For the loop of a toy leash handle we need a coloured insert that gives small fingers a rounded rest.

- It sits in the middle of a straight, hollow grip, 31 mm long, 11 mm high and 9 mm deep, with 1.5 mm walls.
- The grip has a slot 21.2 mm long and 2.2 mm high, facing the fingers. The seam between the handle's two halves runs along the slot's middle. Behind the wall there is a hollow 6 mm deep and 8 mm high.
- Opposite the slot the handle's body begins 19.3 mm from the grip's surface. Leave at least 12 mm for fingers.
- No glue and no screws. A pull of 67 N must not bring it out.
- It is dark pink against a pale handle; 100,000 are needed a year.

Since the handle closes along the slot, the insert can hold itself with a foot wider than the slot. The foot is 23 mm long and 3.6 mm high behind a 21 x 2 mm neck, so it overlaps the slot's edges by 0.7 mm above and below. A pull of 67 N on the neck's 42 mm² is 1.6 MPa.

The foot lies about 0.35 mm behind the wall, so the halves close without being forced apart.

Outside is a crescent 27 mm long and 4 mm thick. It covers the slot's ends and rises to 6 mm in the middle, which leaves at least 13 mm for fingers. Its ends fall to 0.5 mm, so there is hardly a step to the grip.

ABS is moulded in its own colour, so no paint can wear off. The gate sits on the foot, where nobody sees it.

The part in OpenSCAD (millimetres):

```openscad
/* Grip inlay. A crescent on the fingers' side of the grip; its foot is trapped between the halves.

x runs along the grip from its middle, y toward the fingers, and z = 0 is the seam.
The grip's middle line lies at y = -32, so its surface under the crescent is at y = -27.5. */

$fn = 96;
eps = 0.01;

GRIP_Y = -32;
LOOP_WIDE = 9;
INLAY_LONG = 27;
INLAY_OUT = 6;
INLAY_THICK = 4;

face = GRIP_Y + LOOP_WIDE / 2 + 0.05;
half = INLAY_LONG / 2;
neck = INLAY_LONG / 2 - 3;

module block(x0, x1, y0, y1, z0, z1) {
    translate([x0, y0, z0])
        cube([x1 - x0, y1 - y0, z1 - z0]);
}

// The crescent's outline: an arc over a flat back, with ends 0.5 high.
module crescent() {
    rise = INLAY_OUT - 0.5;
    radius = (half * half + rise * rise) / (2 * rise);
    sweep = asin(half / radius);
    steps = $fn / 2;
    arc = [for (i = [0 : steps])
        let (a = sweep * (1 - 2 * i / steps))
        [radius * sin(a), face + INLAY_OUT - radius + radius * cos(a)]];
    polygon(concat(arc, [[-half, face], [half, face]]));
}

union() {
    translate([0, 0, -INLAY_THICK / 2])
        linear_extrude(height = INLAY_THICK)
            crescent();
    block(-neck, neck, face - 2, face + eps, -1, 1);
    block(-neck - 1, neck + 1, face - 3.1, face - 1.9, -1.8, 1.8);
}
```
